Behind a welding robot's elbow, a round room holds a cable that curls and uncurls as the forearm rolls. The room's rear needs closing so that the cable stays in and spatter stays out.

Seen from behind, from the forearm's axis:
- The casting's rear face is 220 mm across; the room inside is 196 mm.
- A tube of 56 mm diameter turns on the axis and sticks out through the closure, ±150°.
- The roll drive stands 96 mm left and 72 mm down. Its housing, 118 mm across, must draw out to the rear without removing this part. The casting has its own wall round it, of 61 mm inner radius.
- M4 threads lie on a 208 mm circle at −95°, −35°, 30°, 95° and 160°, anticlockwise from the right. The first also holds a cable clamp.
- 1,500 are needed a year.

A moving cable and a light clamp are all that load this closure. Flat 2 mm DC01 steel is enough, laser-cut in one pass and powder-coated.

The disc is 220 mm across, flush with the casting. Its centre hole is 58 mm, which leaves 1 mm all round the turning tube: free to roll, but too narrow for the cable to enter.

The drive's circle breaks through the rim, so I cut an open bay there instead of a closed hole. Its 61 mm radius follows the casting's wall and clears the 118 mm housing by 2 mm, so the drive can be withdrawn with the cover in place.

Five 4.5 mm holes sit 6 mm inside the rim. The cable clamp shares the lowest screw and needs no thread of its own.

The model, in CadQuery:

```python
"""Ring cover."""

import math
import cadquery as cq

SHEET = 2
CLEAR = {3: 3.4, 4: 4.5, 5: 5.5, 6: 6.6, 8: 9, 10: 11, 12: 13.5}
RING_R = 110
DRIVE_LEFT = 96
DRIVE_DOWN = 72
DRIVE_R = 60


def polar(r, angle):
    return r * math.cos(math.radians(angle)), r * math.sin(math.radians(angle))


REAR_COVER_HOLES = [polar(104, a) for a in (-95, -35, 30, 95, 160)]
holes = [(CLEAR[4], REAR_COVER_HOLES), (58, [(0, 0)]), (2 * DRIVE_R + 2, [(-DRIVE_LEFT, -DRIVE_DOWN)])]

result = cq.Workplane("XY").circle(RING_R).extrude(SHEET)
for d, points in holes:
    result = result.cut(cq.Workplane("XY").pushPoints(points).circle(d / 2).extrude(SHEET))
```
